Hold two proximity sensors on the side of a gripper's body so that each one's distance to its target can be set on the machine.

1. Sensors: plain barrels, 4 mm in diameter and 36 mm long, 3 g each.
2. Their axes run parallel to the body's side, 3.5 mm off it, at 4.5 mm above and below one M3 thread in that side. The thread is 7 mm deep.
3. The side is flat well above the thread, but only to 2 mm below it, where a rounded edge begins.
4. Both barrels slide lengthwise for setting, then stay put under machine vibration.
5. A fitter should need one key, and no screw head may catch a lead.

Fifty a year, for dry indoor use.

One screw has to fix the holder and grip both barrels, so the block itself is the clamp. It is milled from 6061, 18 × 9 × 7 mm, and black anodised.

Two 4 mm holes are reamed through at 9 mm spacing, with the countersunk M3 screw midway. A 0.8 mm saw slit runs from the lower end through the lower hole and past the screw, and ends in the upper hole. The 2.5 mm of metal above that hole is the hinge. Tightening the screw closes the slit on both barrels and pulls the block against the body.

The block's 7 mm thickness puts the axes 3.5 mm off the side and leaves 1.5 mm of wall beside each barrel, thin enough to give. Corners are rounded by 2.5 mm, and the sunk head leaves nothing to catch a lead.

The lower barrel sits past the body's flat, so its half of the block is backed only near the screw.

CAD program (build123d, mm):

```python
"""Sensor clamp.

The origin lies on the outer face, on the screw's axis. X points to the body, whose side is at x = 7, Y up and Z along the barrels.
"""

from dataclasses import dataclass
from build123d import *

PITCH = {2: 0.4, 2.5: 0.45, 3: 0.5, 4: 0.7, 5: 0.8, 6: 1, 8: 1.25}  # ISO coarse threads
CLEARANCE = {2.5: 2.9, 3: 3.4, 4: 4.5, 5: 5.5}
COUNTERBORE = {2.5: 5, 3: 6, 4: 8, 5: 9}
SUNK_HEAD = 6.72  # ISO 10642 M3
BARREL_D = 4
BARREL_PITCH = 9
CLAMP_L = 9
CLAMP_H = 18
CLAMP_T = 7
CLAMP_R = 2.5
CLAMP_SLIT = 0.8
UNDER = (Align.CENTER, Align.CENTER, Align.MAX)
CORNER = (Align.MIN, Align.MIN, Align.MIN)
REAR = (0, 0, 1)
NEAR = (-1, 0, 0)


@dataclass(frozen=True)
class Holes:
    """One line of a hole table."""

    face: tuple  # the way that their face looks
    at: list  # centres on that face
    d: float
    depth: float
    kind: str = "drilled"  # drilled, flat, milled, reamed, bored or tapped
    through: bool = False
    head: tuple = (0, 0)  # counterbore: diameter, depth
    sink: float = 0  # countersink's diameter

    @property
    def core(self):
        """Diameter and depth of the hole that is drilled for a tap or reamer."""
        if self.kind == "tapped":
            return round(self.d - PITCH[self.d] + 0.001, 1 if self.d > 3 else 2), self.depth + 2 * PITCH[self.d]
        return round(self.d - 0.2, 1), self.depth + 0.6


def reamed(face, at, d, depth, **more):
    return Holes(face, at, d, depth, "reamed", **more)


def clear(face, at, m, depth, sunk=0, **more):
    """Clearance holes for a screw M m, whose head lies sunk deep in a counterbore."""
    return Holes(face, at, CLEARANCE[m], depth, through=True, **{"head": (COUNTERBORE[m], sunk) if sunk else (0, 0), **more})


def drill(table):
    """Cuts a hole table from the piece that is being built."""
    for holes in table.values():
        with Locations(*[Plane(p, z_dir=holes.face) for p in holes.at]):
            Cylinder(holes.d / 2, holes.depth, align=UNDER, mode=Mode.SUBTRACT)
            if holes.kind in ("tapped", "reamed") and not holes.through:
                Cylinder(holes.core[0] / 2, holes.core[1], align=UNDER, mode=Mode.SUBTRACT)
            if holes.head[1]:
                Cylinder(holes.head[0] / 2, holes.head[1], align=UNDER, mode=Mode.SUBTRACT)
            if holes.sink:
                Cone(holes.d / 2 - 0.1, holes.sink / 2, (holes.sink - holes.d) / 2 + 0.1, align=UNDER, mode=Mode.SUBTRACT)


def outline(corners, plane=Plane.XY):
    """A face through corners (x, y) or (x, y, radius)."""
    with BuildSketch() as sketch:
        with BuildLine():
            Polyline(*[c[:2] for c in corners], close=True)
        make_face()
        for x, y, radius in (c for c in corners if len(c) > 2):
            fillet(sketch.vertices().sort_by_distance((x, y, 0))[0], radius)
    return plane * sketch.sketch


def cut(x, y, z):
    """Takes away the box between the pairs x, y and z."""
    with Locations((min(x), min(y), min(z))):
        Box(*(abs(b - a) for a, b in (x, y, z)), align=CORNER, mode=Mode.SUBTRACT)


CLAMP_OUTLINE = [(x, way * CLAMP_H / 2, CLAMP_R) for x, way in ((0, -1), (CLAMP_T, -1), (CLAMP_T, 1), (0, 1))]
CLAMP_HOLES = {
    "barrels": reamed(REAR, [(CLAMP_T / 2, way * BARREL_PITCH / 2, CLAMP_L / 2) for way in (1, -1)], BARREL_D, CLAMP_L, through=True),
    "screw": clear(NEAR, [(0, 0, 0)], 3, CLAMP_T, sink=SUNK_HEAD),
}

with BuildPart() as clamp:
    extrude(outline(CLAMP_OUTLINE), CLAMP_L / 2, both=True)
    drill(CLAMP_HOLES)
    cut(((CLAMP_T - CLAMP_SLIT) / 2, (CLAMP_T + CLAMP_SLIT) / 2), (-CLAMP_H, BARREL_PITCH / 2), (-CLAMP_L, CLAMP_L))

result = clamp.part
```
